- Purpose: the floor of a delivery robot's goods bay. We would like the same piece, turned over, to be the ceiling, which makes 400 a year.
- Datum: the middle of the bay in plan, on the face toward the goods.
- Side walls: inner faces 290 mm apart. Front plane to back wall: 315.5 mm. These walls, and a closing sheet behind the front edge, are thin stainless steel and must be joined to this piece outside the bay.
- Support: four standoffs with M4 threads, 95 mm to each side, 99.25 mm before and 99.75 mm behind the datum.
- Load: a box of 15 kg, 240 × 280 mm, so 150 N.
- At the front, a door seal needs an upright seat from 6.5 to 11.5 mm beyond the goods face.
- Spills and daily disinfectant.

To be joined on all sides and still leave a smooth face, the sheet gets four edges folded away from the goods. I make it from 1 mm stainless 304, which stands disinfectant and spot-welds to its neighbours.

Overall it measures 290 × 315.5, so the folds lie against the walls. They are 12 deep: enough for weld spots, and at the front enough for the seal's seat, which ends at 11.5. They also stiffen the edges. Each fold stops 3 short of the corner, so the press brake can bend all four without a clash; the open corners are sealed with silicone after welding, and so are the seams along the walls, which leak between the weld spots.

Four 4.5 holes take M4 screws into the standoffs. In the floor, silicone under the screw heads keeps spills out of the holes. The box is wider and longer than their pattern, so in the middle of the bay it stands on the four screw heads, and its 150 N goes straight into the standoffs.

Nothing is handed, so the piece turned over is the ceiling.

The model, in CadQuery:

```python
"""Liner tray. The bay's floor; turned over, its ceiling. z = 0 is the sheet's underside, 1 below the datum on the face toward the goods."""

import cadquery as cq

SIDES = (-1, 1)  # left, right
CLEAR = {3: 3.4, 4: 4.5, 5: 5.5, 6: 6.6}  # ISO 273 clearance holes


def pairs(*points):
    """Each point on the left and on the right."""
    return [(s * p[0], *p[1:]) for s in SIDES for p in points]


LINER, BAY_HALF, BAY_FRONT, BAY_BACK, LIP = 1, 145, -150.5, 165, 12
BAY_D = BAY_BACK - BAY_FRONT
BAY_Y = (BAY_BACK + BAY_FRONT) / 2
BAY_POSTS = pairs((95, -92), (95, 107))


def folded(span, width):
    """Sheet along x with a lip folded down at each end of its span in y, bent at an inner radius of one thickness."""
    base = cq.Workplane("XY", origin=(0, 0, LINER - LIP))
    outside = (
        base.box(width, span, LIP, centered=(True, True, False))
        .edges(">Z and |X")
        .fillet(2 * LINER)
    )
    inside = (
        base.box(width, span - 2 * LINER, LIP - LINER, centered=(True, True, False))
        .edges(">Z and |X")
        .fillet(LINER)
    )
    return outside.cut(inside)


def tray(width, depth):
    """A sheet on z = 0 with four lips folded down, and open corners."""
    front_rear = folded(depth, width - 6 * LINER)
    left_right = folded(width, depth - 6 * LINER).rotate((0, 0, 0), (0, 0, 1), 90)
    return front_rear.union(left_right)


result = (
    tray(2 * BAY_HALF, BAY_D)
    .faces(">Z")
    .workplane(origin=(0, 0, 0))
    .pushPoints([(x, y - BAY_Y) for x, y in BAY_POSTS])
    .hole(CLEAR[4])
)
```
